- The centre of a right-hand rover wheel; it carries the rim from the outer side.
- Datum: wheel axis and the rim's middle plane, z outward.
- Hub face at z = 26: a 29.97 mm pilot 3.5 mm high, five 5 mm dowels on a 48 mm circle standing out 6 mm, and a central M8 × 16 screw whose head bears at z = 35. A cap with a 30 mm press spigot covers it.
- Rim: a hollow oval hoop, 300 mm outside, 30 mm deep and 70 mm wide. Five M4 × 80 screws come through it at radius 135 mm, in 7 mm sleeves that end at z = 35.5; the screws end at z = 41. Each lies 4° clockwise of a dowel, seen from outside.
- The drive's drum, 140 mm across, ends at z = 18.
- Loads at one screw point: 262 N radial and 131 N sideways at the tyre; 20 N m of torque.
- Six a year.

The rim hangs from one side, so each spoke is bent out of its plane as well as loaded along it. Five spokes, one to each rim screw, are milled from 7075-T6 plate together with the hub.

A spoke is 23 mm wide and 10 mm deep. A 15 mm channel from behind leaves a 2 mm web and two 4 mm ribs. If one spoke took everything, the radial load, 32 mm off its centre line, would give about 50 MPa and the side load about 90 MPa. From a radius of about 90 mm outward, the blade's hollow cuts away the rib on its side and opens into the channel. The web and the other rib alone, without the blade over them, would see about 230 MPa there from both loads at once, about half the yield strength of 7075-T6. The channel is therefore safe and saves weight.

Each spoke ends in a claw that reaches over the rim's rounded shoulder, with a blind M4 thread. From the claw a blade sweeps back to the next spoke and braces it against torque. The blades are hollowed from behind.

A 30 mm pilot hole and five 5.1 mm dowel holes fit the hub. A 36 mm boss in front takes the cap. Shallow grooves mark the claws and blades.

The model, in CadQuery:

```python
"""Right spider."""

from math import asin, atan2, cos, degrees, dist, radians, sin, sqrt, tan
import cadquery as cq

WHEEL_D = 300
PITCH = {3: 0.5, 4: 0.7, 5: 0.8, 6: 1, 8: 1.25}
RIM_DEPTH = 30
RIM_WIDTH = 70
RIM_R = (WHEEL_D - RIM_DEPTH) / 2
RIM_ROUND, RIM_FLAT = RIM_DEPTH / 2, (RIM_WIDTH - RIM_DEPTH) / 2
SPOKES, SPOKE_ANGLE, CLAW_ANGLE = 5, 86, 90
SPOKE_WIDTH, SPIDER_BACK, SPOKE_TOP = 23, 26, 36
CLAW_TIP, CLAW_SEAM = 149.5, 128
BLADE = [(-21, 152, 0), (-19, 100, 10), (-68, 33, 0), (-57, 26, 0), (-22, 72, 120), (23, 103, 18), (24, 152, 0)]
BLADE_ROOF = [  # points on its leading edge, its ridge and its trailing edge
    ((-26, 156, 45.6), (10, 156, 46), (28, 156, 40)), ((-26, 132, 45.6), (10, 132, 46), (28, 131, 40)), ((-28, 110, 45), (5, 110, 46), (27, 101, 38)),
    ((-33, 92, 43.5), (-15, 86, 45), (2, 79, 37)), ((-53, 62, 42), (-41, 57, 43), (-30, 51, 37.5)), ((-76, 31, 39.5), (-68, 26, 40.5), (-59, 19, 37.5))]
CLAW_NOSE = [(135, 48.5, 0), (147, 42, 12), (CLAW_TIP + 1, 27, 0)]  # radius, height, rounding
SEAM_WIDTH, SEAM_FLOOR = 1.6, 45
CLAW_GROOVES, GROOVE_WIDTH = [(-11, 106), (-3.5, 112)], 1.5  # each runs from here out over the claw's nose
SPOKE_SEAM, SPOKE_SEAM_D = ((-10, 96, 47.4), (2, 87, 40.7)), 2  # across the blade, where the spoke comes in
BLADE_BACK, CLAW_ROOT = 34, 115  # the blades are relieved from behind
BLADE_POCKET, BLADE_POCKET_FLOOR = [(-24, 81, 4.2), (-1, 104, 8.5)], 41
SPOKE_CHANNEL = (36, 96, 15, BLADE_BACK)  # from, to, width, floor
HUB_CAP_D, HUB_CAP_SEAT, HUB_BOSS_TOP, HUB_CAP_FLOOR = 36, 30, 41, 35
WHEEL_PILOT, PILOT_DEPTH, DOWEL_D, DOWEL_PCD = 30, 4, 5, 48
CLAW_THREAD = 7.1
SPOT_D = 7.2
SPOT_Z = RIM_WIDTH / 2 + 0.5
SEAT_EASE = 0.5
CUTTER_R = 2


def polar(centre, r, angle):
    return centre[0] + r * cos(radians(angle)), centre[1] + r * sin(radians(angle))


def bearing_of(a, b):
    return degrees(atan2(b[1] - a[1], b[0] - a[0]))


def outline(rows, plane="XY"):
    """A closed wire through corners (x, y) or (x, y, radius); the first corner is sharp."""
    path = cq.Workplane(plane).moveTo(*rows[0][:2])
    for a, b, c in zip(rows, rows[1:], [*rows[2:], rows[0]]):
        r = b[2] if len(b) > 2 else 0
        if not r:
            path = path.lineTo(*b[:2])
            continue
        p = cq.Vector(*b[:2])
        back, on = (cq.Vector(*a[:2]) - p).normalized(), (cq.Vector(*c[:2]) - p).normalized()
        half = back.getAngle(on) / 2
        start, end = p + back * (r / tan(half)), p + on * (r / tan(half))
        middle = p + (back + on).normalized() * (r / sin(half) - r)
        path = path.lineTo(start.x, start.y).threePointArc((middle.x, middle.y), (end.x, end.y))
    return path.close()


def belt(a, b):
    """A closed wire round two circles (x, y, radius), on the back of the spider."""
    way, lean = bearing_of(a, b), degrees(asin((a[2] - b[2]) / dist(a[:2], b[:2])))
    return (
        level(SPIDER_BACK)
        .moveTo(*polar(a, a[2], way + lean - 90))
        .lineTo(*polar(b, b[2], way + lean - 90))
        .threePointArc(polar(b, b[2], way), polar(b, b[2], way - lean + 90))
        .lineTo(*polar(a, a[2], way - lean + 90))
        .threePointArc(polar(a, a[2], way + 180), polar(a, a[2], way + lean - 90))
        .close()
    )


def level(z):
    return cq.Workplane("XY", origin=(0, 0, z))


def around(piece):
    """The piece, repeated for every spoke."""
    body = piece
    for k in range(1, SPOKES):
        body = body.union(piece.rotate((0, 0, 0), (0, 0, 1), 360 * k / SPOKES))
    return body


def spoke_bar(x0, x1, width, z0, z1):
    return cq.Workplane("XY").box(x1 - x0, width, z1 - z0, centered=(False, True, False)).translate((x0, 0, z0))


def at_spoke(piece):
    return piece.rotate((0, 0, 0), (0, 0, 1), SPOKE_ANGLE)


def claw_section():
    return outline([(50, BLADE_BACK), (CLAW_ROOT, BLADE_BACK), (CLAW_ROOT, SPIDER_BACK), (CLAW_TIP + 1, SPIDER_BACK), *CLAW_NOSE[::-1], (50, CLAW_NOSE[0][1])], "XZ")


def blade():
    """A claw, and the blade that sweeps from it to the next spoke."""
    roof = [
        cq.Wire.makePolygon([cq.Vector(*p) for p in (a, ridge, b, (*b[:2], 20), (*a[:2], 20))], close=True)
        for a, ridge, b in BLADE_ROOF
    ]
    rim_shoulder = (
        cq.Workplane("XZ")
        .moveTo(RIM_R, RIM_FLAT - SEAT_EASE)
        .circle(RIM_ROUND + SEAT_EASE)
        .revolve(360, (0, 0, 0), (0, 1, 0))
    )
    claw = (
        claw_section()
        .revolve(360, (0, 0, 0), (0, 1, 0))
        .cut(rim_shoulder)
        .intersect(outline(BLADE).extrude(60))
        .intersect(cq.Workplane("XY").circle(CLAW_TIP).extrude(60))
        .intersect(cq.Workplane(obj=cq.Solid.makeLoft(roof)))
        .cut(level(SEAM_FLOOR).circle(CLAW_SEAM + SEAM_WIDTH / 2).circle(CLAW_SEAM - SEAM_WIDTH / 2).extrude(5))
    )
    for x, y in CLAW_GROOVES:
        claw = claw.cut(level(SEAM_FLOOR).moveTo(x, (y + CLAW_TIP) / 2).slot2D(CLAW_TIP - y, GROOVE_WIDTH, 90).extrude(5))
    start, end = (cq.Vector(*p) for p in SPOKE_SEAM)
    return claw.cut(cq.Workplane(obj=cq.Solid.makeCylinder(SPOKE_SEAM_D / 2, dist(*SPOKE_SEAM), start, end - start)))


def claw_web():
    """The cutter's radius in the sharp corner between a spoke and its blade."""
    a, b, c = BLADE[3:6]
    way, r = bearing_of(a, b), b[2]
    bend_start = polar(b, -r * tan(radians(way - bearing_of(b, c)) / 2), way)
    bend = polar(bend_start, r, way - 90)
    # the cutter touches the spoke's side and the inside of the blade's long bend
    off = SPOKE_WIDTH / 2 + CUTTER_R
    bend_r, bend_angle = dist((0, 0), bend), radians(bearing_of((0, 0), bend) - SPOKE_ANGLE)
    along = bend_r * cos(bend_angle) + sqrt((r - CUTTER_R) ** 2 - (off - bend_r * sin(bend_angle)) ** 2)
    cutter = polar(polar((0, 0), along, SPOKE_ANGLE), off, SPOKE_ANGLE + 90)
    to_spoke, to_blade = SPOKE_ANGLE - 90, bearing_of(bend, cutter)
    return (
        level(BLADE_BACK)
        .moveTo(*polar(cutter, CUTTER_R, to_spoke))
        .threePointArc(polar(cutter, CUTTER_R, (to_spoke + to_blade) / 2), polar(cutter, CUTTER_R, to_blade))
        .lineTo(0, 90)
        .close()
        .extrude(SPOKE_TOP - BLADE_BACK)
    )


def make_left_spider():
    back = level(SPIDER_BACK)
    spokes = (
        around(at_spoke(spoke_bar(0, CLAW_ROOT + 3, SPOKE_WIDTH, SPIDER_BACK, SPOKE_TOP)))
        .edges("|Z")
        .edges(cq.selectors.BoxSelector((-SPOKE_WIDTH, -SPOKE_WIDTH, 0), (SPOKE_WIDTH, SPOKE_WIDTH, 60)))
        .fillet(CUTTER_R)
    )
    x0, x1, width, floor = SPOKE_CHANNEL
    channel = at_spoke(spoke_bar(x0, x1, width, SPIDER_BACK, floor).edges("|Z").fillet(4.2))
    pocket = belt(*BLADE_POCKET).extrude(BLADE_POCKET_FLOOR - SPIDER_BACK)
    lead_in = cq.Solid.makeCone(WHEEL_PILOT / 2 + 0.4, WHEEL_PILOT / 2, 0.4, cq.Vector(0, 0, SPIDER_BACK), cq.Vector(0, 0, 1))
    spider = (
        spokes
        .union(around(blade()))
        .union(around(claw_web()))
        .union(level(SPOKE_TOP).circle(HUB_CAP_D / 2).extrude(HUB_BOSS_TOP - SPOKE_TOP))
        .cut(around(channel))
        .cut(around(pocket))
        .cut(back.circle(WHEEL_PILOT / 2).extrude(PILOT_DEPTH))
        .cut(cq.Workplane(obj=lead_in))
        .cut(level(HUB_CAP_FLOOR).circle(HUB_CAP_SEAT / 2).extrude(HUB_BOSS_TOP - HUB_CAP_FLOOR))
        .cut(back.circle(9 / 2).extrude(HUB_BOSS_TOP - SPIDER_BACK))
        .cut(back.polarArray(DOWEL_PCD / 2, SPOKE_ANGLE, 360, SPOKES).circle((DOWEL_D + 0.1) / 2).extrude(6.5))
    )
    for d, top in [(SPOT_D, SPOT_Z), (4, RIM_WIDTH / 2 + CLAW_THREAD), (4 - PITCH[4], RIM_WIDTH / 2 + CLAW_THREAD + 1.2)]:
        spider = spider.cut(back.polarArray(RIM_R, CLAW_ANGLE, 360, SPOKES).circle(d / 2).extrude(top - SPIDER_BACK))
    return spider


result = make_left_spider().mirror("XZ")
```
